An underwater inspection vehicle carries two large lamps, each in an air-filled tube. This part closes the front of the tube and holds everything that makes the light. Depths are from the tube's mouth.

- Tube: 52 mm outside; seal bore 50.4 to 6.5 deep, then M50 × 0.75 to 14 deep; O-ring 48 × 1.5.
- Glass 45 × 4 on a face O-ring 38 × 1.5, held by a ring M46 × 0.75, 7 mm long, that must lie below the front face.
- Reflector 35.4 across and 11.3 high, reaching to the glass.
- LED board 24 across, 1.6 thick, 10 W, two M2 screws on a 19.6 circle; its 4 mm lead passes 9.5 off centre, at 90° to the line through the screws.
- Water to 50 °C, 3 bar in test.
- 40 a year.

Glass, reflector, LED and tube share one axis, so I turn the head from 6061-T6 bar, which also leads 10 W into the water. It is hard anodised.

The front is 60 mm across and 18 long. That leaves 7 mm of metal round the M46 thread and a shoulder on the tube. The ring lies 2 mm below the face. The glass rests on a ledge 3 mm thick, with a groove 1.15 deep for its O-ring. It starts 0.1 mm off the ledge, and water pressure seats it.

Behind the ledge I open the bore to 45.5 round the reflector, which saves weight. The wall under the tube's O-ring groove is then 1.25 mm, enough at 3 bar: 0.3 × 24 / 1.25 is about 6 MPa. A 3 mm floor carries the LED, with two tapped M2 holes and a 4.2 hole for the lead.

The spigot has its seal land first and its thread behind, so the O-ring never crosses the tube's thread.

The part in FreeCAD (millimetres):

```python
"""Lamp head. z runs from its front face toward the tube, whose mouth is at z = 18."""

import FreeCAD as App
import Part
from FreeCAD import Vector
from math import cos, radians, sin

SPIGOT = 14
SPIGOT_SEAL = 1.5
SPIGOT_LAND = 5
SPIGOT_THREAD = (7, 12.5)
SPIGOT_HOLLOW = 4.5
CORD, GROOVE, FACE_GROOVE = 1.5, 2.15, 1.15  # O-ring cord, groove width, depth of a face groove
LAMP_THREAD = 50
BIG_HEAD = dict(d=60, long=18, edge=2, spigot=LAMP_THREAD, ring=46, recess=2, ring_l=7, glass=4, seal=38, mouth=35.5, floor=26, ring_bore=38, led=24, lead=4.2)
LED_FLOOR = 3
GLASS_LEDGE, GLASS_FLOAT = 3, 0.1  # a glass floats on its O-ring until the water seats it
BEZEL_EDGE = 0.3  # chamfer at the mouth of the ring's thread


def polar(r, angle):
    return r * cos(radians(angle)), r * sin(radians(angle))


def circle_of(d, count, z=0, start=0):
    return [Vector(*polar(d / 2, start + 360 * k / count), z) for k in range(count)]


def section(points):
    """Half section of a turned piece from (diameter, length) corners; a third number chamfers that corner."""
    corners = []
    for before, (d, z, *cut), after in zip(points[-1:] + points, points, points[1:] + points[:1]):
        here = Vector(d / 2, 0, z)
        if cut:
            corners += [here + (Vector(p[0] / 2, 0, p[1]) - here).normalize() * cut[0] for p in (before, after)]
        else:
            corners.append(here)
    return Part.Face(Part.makePolygon(corners + corners[:1]))


def spigot(thread, shoulder, way, long=SPIGOT):
    """Corners of a cap's spigot from its shoulder: seal land with an O-ring groove, relief, thread, pilot."""
    land, pilot, (start, end) = thread + 0.3, thread - 0.9, SPIGOT_THREAD
    corners = [(land, 0), *groove(land, cap_seal(thread), SPIGOT_SEAL, GROOVE), (land, SPIGOT_LAND), (thread - 1.4, SPIGOT_LAND), (thread - 1.4, start),
               (thread, start), (thread, end - 0.45), (pilot, end), (pilot, long, 0.5)]
    return [(d, shoulder + way * s, *cut) for d, s, *cut in corners]


def ring_socket(window, mouth, way):
    """Corners of the thread that takes a glass's pressure ring, from the inside outward."""
    d, end = window["ring"], mouth + way * ring_thread(window)
    return [(core(d), end), (d, end), (d, mouth, BEZEL_EDGE)]


def cap_seal(thread):
    """Bore of a screwed cap's O-ring."""
    return thread - 2


def core(thread):
    return thread - 0.8


def groove(outside, bottom, start, width):
    return [(outside, start), (bottom, start), (bottom, start + width), (outside, start + width)]


def drilled(d, deep, top):
    return Part.makeCylinder(d / 2, deep, top - Vector(0, 0, deep))


def face_groove(seal, z):
    """The groove for a face O-ring of that bore."""
    base = Vector(0, 0, z)
    outer = Part.makeCylinder((seal + CORD + 2.1) / 2, FACE_GROOVE, base)
    return outer.cut(Part.makeCylinder((seal + CORD - 2.1) / 2, FACE_GROOVE, base))


def glass_back(window):
    return window["recess"] + window["ring_l"] + window["glass"]


def glass_seat(window):
    return glass_back(window) + GLASS_FLOAT


def ring_thread(window):
    return window["recess"] + window["ring_l"] + 0.5


head = BIG_HEAD

seat, end, back, hollow = glass_seat(head), head["long"] + SPIGOT, head["floor"] + LED_FLOOR, head["spigot"] - SPIGOT_HOLLOW
profile = section([(head["d"], 0, head["edge"]), (head["d"], head["long"], 0.5), *spigot(head["spigot"], head["long"], 1), (hollow, end), (hollow, back), (0, back),
                   (0, head["floor"]), (head["mouth"], head["floor"]), (head["mouth"], seat), (core(head["ring"]), seat), *ring_socket(head, 0, 1)])
part = profile.revolve(Vector(0, 0, 0), Vector(0, 0, 1), 360)
part = part.cut(drilled(hollow, head["floor"] - 0.5 - seat - GLASS_LEDGE, Vector(0, 0, head["floor"] - 0.5)))  # hollow round the reflector
part = part.cut(face_groove(head["seal"], seat))
for place in circle_of(head["led"] - 4.4, 2, back):
    part = part.cut(drilled(2, LED_FLOOR, place))  # the LED board's screws
part = part.cut(drilled(head["lead"], LED_FLOOR, Vector(0, head["led"] / 2 - 2.5, back)))  # its wires

result = part
Part.show(result)
```
